This half closes a pool cleaner's turbine; the owner must reach the rotor through it. 30,000 a year, chlorinated water.

Datum: rotor axis on the mid-plane; x toward the hose, depth from the mid-plane.
- Rotor: 32 across, 9 deep each way. Water must pass its +y side; a 15 mm ball must get by.
- Far half: same outline, 74 high with a round end, 2.5 mm wall; sockets 6.2 across, 1.6 deep at (7, ±38.5).
- ASA junction: oval mouth 31.4 × 75.4, face at x −38.
- Gear: bore 31.8, turns on the outlet, x 39.25 to 41.8.
- Washer 30 × 23 × 1.5, hose-side face at x 35, then a turning tail 26.8 across.
- Clear window: plug 35.3 across, from 36.8 to 41.5 deep, with a 35 × 2 O-ring.
- Ball cover: sockets 6.2 across and 1.6 deep, opening at depth 14.5, at (7, ±38.5), with 3.5 mm screws; the one at y +38.5 is a slot, 6.8 long in y.

Loads: 0.3 bar suction; 38 N along x at each cover socket.

The housing must stay tight at 0.3 bar and bond to ASA on two sides, so it is injection-moulded ASA, cemented along the seam and into the junction. The tongue goes 8 mm into the junction with a 0.15 mm cement gap.

Suction draws in the 50 mm access tube and the wall round it, 69 mm across inside, with 0.03 × π × 34.5² = 112 N. This 2.5 mm wall spans about 9.5 mm and bends at about 112/(π × 69) × 9.5/2 × 6/2.5² = 2.4 MPa; ASA yields at about 40.

A 1.8 mm guide wall blocks the −y side and sends the stream past +y, where the round wall leaves 18.5 mm outside the rotor's tips.

For access, a tube rises from the side to 41.5 mm. Its narrowest bore is 35.7 mm, enough for a finger. The O-ring's seat is 38.7 mm across, which leaves 1.7 mm for the 2 mm cord, a 15% squeeze.

The outlet is 31.4 mm outside, a plain bearing for the gear. A groove inside keeps the washer. Dowels 6 mm across locate the far half and the cover.

The part in CadQuery (millimetres):

```python
"""Near turbine housing. Carries the clean-out's tube, through which a finger reaches the rotor. Depth from the mid-plane runs toward -z."""

import math
import cadquery as cq

WALL, DRAFT, LEAST_DRAFT = 2.5, 1, 0.6
PLAY = 0.2  # between moulded pieces
REACH = 200  # of cuts that go right through
TUBE_V = 22
PLENUM_R, JUNCTION_FLANGE_R, JUNCTION_END = 18.2, 20.7, -38
PILOT_D = 2.8
DOWEL_H = 1.4
BALL_SCREWS = [(7, -38.5), (7, 38.5)]
CASE_R, CASE_W, CASE_EDGE = 37, 14.5, 5
CASE_BOSS_D = 8
DOWEL_D = 6
CASE_SPIGOT_L, BOND = 8, 0.15  # cemented into the junction
GUIDE, GUIDE_T = [(-35.5, 8), (-35.5, -13), (-12, -36.5)], 1.8  # leads the water past the rotor's +y side
NOZZLE_R, NOZZLE_BORE, NOZZLE_END, THRUST_R, THRUST_X = 15.7, 11.8, 41.6, 17, 31  # outlet and shoulder, on which the crown gear turns
ROTOR_R = 16
RING_R, RING_TIP_R, RING_Z = 25, 21.9, 41.5
O_RING_D, O_RING_CORD, SQUEEZE, GLAND_L = 35, 2, 0.3, 2.7
PLUG_R, GLAND_R = (O_RING_D + SQUEEZE) / 2, (O_RING_D - SQUEEZE) / 2 + O_RING_CORD
CAP_Z = 36.8
CROWN_MODULE = 1
SEGMENT_WHEEL = 24
SEGMENT_AT = (26, 0)  # from the rotor's axis
CROWN_PITCH_X = SEGMENT_AT[0] + CROWN_MODULE * SEGMENT_WHEEL / 2
CROWN_ROOT = CROWN_PITCH_X + 1.25 * CROWN_MODULE
TAIL_START = 35
TAIL_R = 13.4
SEAL_D = 30
SEAL_T = 1.5


def tan(angle):
    return math.tan(math.radians(angle))


def lean(height, angle=LEAST_DRAFT):
    """How far a drafted wall leans over its height."""
    return abs(height) * tan(angle)


def turned(points):
    """The solid of revolution about z of a (radius, z) outline."""
    return cq.Workplane("XZ").polyline(points).close().revolve(360, (0, 0, 0), (0, 1, 0))


def post(d, z0, z1, angle=LEAST_DRAFT):
    """A round post, d across at z0, that widens toward z1."""
    return turned([(0, z0), (d / 2, z0), (d / 2 + lean(z1 - z0, angle), z1), (0, z1)])


def slab(x0, x1, height=50):
    """All that lies between x0 and x1 above z = 0, drafted toward +z."""
    return (
        cq.Workplane("XZ")
        .polyline([(x0, 0), (x1, 0), (x1 - lean(height), height), (x0 + lean(height), height)])
        .close()
        .extrude(REACH, both=True)
    )


def oval(radius):
    """A slot-shaped outline with round ends of this radius."""
    return cq.Workplane("YZ").slot2D(2 * TUBE_V + 2 * radius, 2 * radius)


def dowel(d):
    """The tip of a screw boss, which stands through the parting."""
    return turned([(PILOT_D / 2, 0), (PILOT_D / 2 + 0.4, -DOWEL_H), (d / 2 - 0.4, -DOWEL_H), (d / 2, 0.4 - DOWEL_H), (d / 2, 0)])


def tray(inset):
    """The outside of one half of the turbine housing, or with inset its inside."""
    r = CASE_R - inset
    return (
        cq.Workplane("XY")
        .moveTo(-REACH / 2, -r)
        .lineTo(0, -r)
        .threePointArc((r, 0), (0, r))
        .lineTo(-REACH / 2, r)
        .close()
        .extrude(CASE_W - inset, taper=DRAFT)
        .faces(">Z")
        .edges("not <X")
        .fillet(CASE_EDGE - inset)
    )


def case_half():
    """What both halves of the turbine housing share, above z = 0: the stream passes the rotor on the side of +y."""
    start, seat, socket, groove = JUNCTION_END - CASE_SPIGOT_L, TAIL_START - SEAL_T, TAIL_R + 2 * PLAY, SEAL_D / 2 + PLAY
    room = (
        tray(WALL)
        .intersect(slab(JUNCTION_END + WALL, seat - 2))
        .union(along_tubes(oval(NOZZLE_BORE), start - 1, JUNCTION_END + 3 * WALL))
    )
    for a, b in zip(GUIDE, GUIDE[1:]):
        angle = math.degrees(math.atan2(b[1] - a[1], b[0] - a[0]))
        room = room.cut(
            cq.Workplane("XY", origin=((a[0] + b[0] + GUIDE_T) / 2, (a[1] + b[1]) / 2, -1))
            .slot2D(math.dist(a, b) + GUIDE_T, GUIDE_T, angle)
            .extrude(CASE_W, taper=-LEAST_DRAFT)
        )
    room = room.cut(
        cq.Workplane("XY", origin=(GUIDE[1][0] + (GUIDE_T - 0.2) / 2, GUIDE[1][1] - CASE_R / 2, -1))
        .rect(GUIDE_T - 0.2, CASE_R)
        .extrude(CASE_W, taper=-LEAST_DRAFT)
    )

    case = (
        tray(0)
        .union(along_tubes(oval(JUNCTION_FLANGE_R), JUNCTION_END - 1, JUNCTION_END + WALL))
        .union(along_tubes(round_outline(NOZZLE_R), THRUST_X + 1, NOZZLE_END + 1))
        .intersect(slab(JUNCTION_END, NOZZLE_END))
        .union(along_tubes(oval(PLENUM_R - WALL - BOND), start, JUNCTION_END + 1))
        .union(along_tubes(round_outline(THRUST_R), THRUST_X, CROWN_ROOT - PLAY))
    )
    for x, y in BALL_SCREWS:
        case = (
            case.union(post(CASE_BOSS_D, CASE_W, 0).translate((x, y, 0)))
            .union(dowel(DOWEL_D).mirror("XY", (0, 0, CASE_W / 2)).translate((x, y, 0)))
            .cut(post(PILOT_D - 2 * lean(CASE_W / 2), 0, CASE_W + DOWEL_H).translate((x, y, 0)))
        )
    # the outlet, with the socket for the turning tail
    outlet = turned([(0, ROTOR_R), (NOZZLE_BORE, ROTOR_R), (NOZZLE_BORE, TAIL_START), (socket, TAIL_START), (socket, NOZZLE_END - 0.8), (socket + 0.8, NOZZLE_END), (0, NOZZLE_END)])
    return (
        case.cut(room)
        .cut(outlet.rotate((0, 0, 0), (0, 1, 0), 90))
        .cut(along_tubes(round_outline(groove), seat - lean(groove), TAIL_START + 2 * PLAY))  # keeps the seal washer
    )


def along_tubes(outline, x0, x1):
    """An outline across x, made solid above z = 0 between two drafted ends."""
    return outline.extrude(REACH, both=True).intersect(slab(x0, x1))


def round_outline(radius):
    return cq.Workplane("YZ").circle(radius)


gland, bore = RING_Z - GLAND_L, PLUG_R + PLAY
case = (
    case_half()
    .union(turned([(0, CASE_W), (RING_R, CASE_W), (RING_TIP_R, RING_Z), (0, RING_Z)]))
    .cut(turned([(0, CASE_W - WALL), (RING_R - WALL + 0.3, CASE_W - WALL), (GLAND_R + 0.5, CAP_Z), (bore, CAP_Z), (bore + 0.1, gland), (GLAND_R - lean(1), gland), (GLAND_R + lean(1), RING_Z - 0.7),
                 (GLAND_R + 0.4, RING_Z), (0, RING_Z)]))
)
for x, y in BALL_SCREWS:
    case = case.union(dowel(DOWEL_D).translate((x, y, 0)))

result = case.mirror("XY")
```
